The rack of a shaking water bath slides on the deck either side of the tank. Each side needs a runner that carries, guides and centres it.

Datum: deck top at its outer edge.
- Deck: polished stainless steel, turned down 8 mm at the edge; tank opening 29.5 mm inboard.
- Rack channel: 186 mm long, underside 6 mm up. Its skirt's inner face is 4.6 mm outboard and reaches 19.5 mm down; inside bend radius 1.5 mm.
- Fixing: two M3 handle screws from below, 15.5 mm inboard, 58 mm apart, through 3.8 mm holes in the channel, which let the runner shift. Heads 5.7 x 1.65 mm on 7 x 0.5 mm washers; steel sleeves 5 mm across and 3 mm long take the clamping load.
- Side play: 0.2 mm, set by shifting the runner up to 0.4 mm.

The rack weighs 50 N loaded and moves 20 mm, 160 times a minute. A 30 N push 105 mm off centre tries to turn it. Set down 3.5 mm off sideways, it must find its place. Water and 70% ethanol; no grease. 600 a year, two per bath.

Wet, ungreased sliding on stainless steel suits acetal. At 600 a year the runner is milled from bar.

Its section is an angle. A 6 mm pad rests on the deck and fills the height to the rack's channel. A 4 mm leg hangs outside the deck's edge and guides it. The leg's inner face is straight for 9.8 mm, so it covers the whole 8 mm edge. Below that it flares outward by 3.6 mm at 30° from the vertical, and with the 0.2 mm play it catches a rack set down 3.8 mm off.

The runner uses the full 186 mm of the channel, because length keeps the turning forces low: 30 N x 105 / 186 = 17 N at each end.

The screw heads sit in pockets 8 mm across and 3 mm deep, 0.85 mm clear of the deck. Above them, 3 mm of acetal matches the sleeves, so the plastic isn't crushed. Outside, 0.4 mm is left to the skirt for adjustment, and a 1.5 mm chamfer clears the channel's bend.

The part in build123d (millimetres):

```python
"""Glide. The origin is level with the deck's top, on the leg's inner face at mid-length: 0.2 mm outboard of the deck's edge. x points outboard."""

from math import radians, tan
from build123d import *

HEAVY = 1.5
WIDTH = 280
HALF = WIDTH / 2
LIP_X = HALF + 1.5
RACK_L = 186
GLIDE, GLIDE_LEG, GLIDE_W, GLIDE_H, GLIDE_X = 6, 4, 28, 22, LIP_X + 0.2
GLIDE_FLARE = 3.6
LEAD_IN = 30
HANDLE_L = 58
HANDLE_X = 126


def row(count, pitch):
    return [(i - (count - 1) / 2) * pitch for i in range(count)]


GLIDE_HOLE, GLIDE_POCKET, GLIDE_SEAT = 5.05, 8, 3  # for a steel sleeve that takes the handle screw's load, and for the head
SLOPE = tan(radians(LEAD_IN))

tip, heel = GLIDE - GLIDE_H, GLIDE_LEG - GLIDE_W
with BuildPart() as glide:  # slides on the deck's rim and is guided by its edge; the flared leg centres the rack
    with BuildSketch(Plane.XZ):
        Polygon((0, 0), (0, tip + GLIDE_FLARE / SLOPE), (GLIDE_FLARE, tip), (GLIDE_LEG, tip), (GLIDE_LEG, GLIDE - HEAVY), (GLIDE_LEG - HEAVY, GLIDE),
                (heel, GLIDE), (heel, 0), align=None)
    extrude(amount=RACK_L / 2, both=True)
    with Locations(*[Pos(HANDLE_X - GLIDE_X, y) * Rot(X=180) for y in row(2, HANDLE_L)]):
        CounterBoreHole(GLIDE_HOLE / 2, GLIDE_POCKET / 2, GLIDE_SEAT)

result = glide.part
```
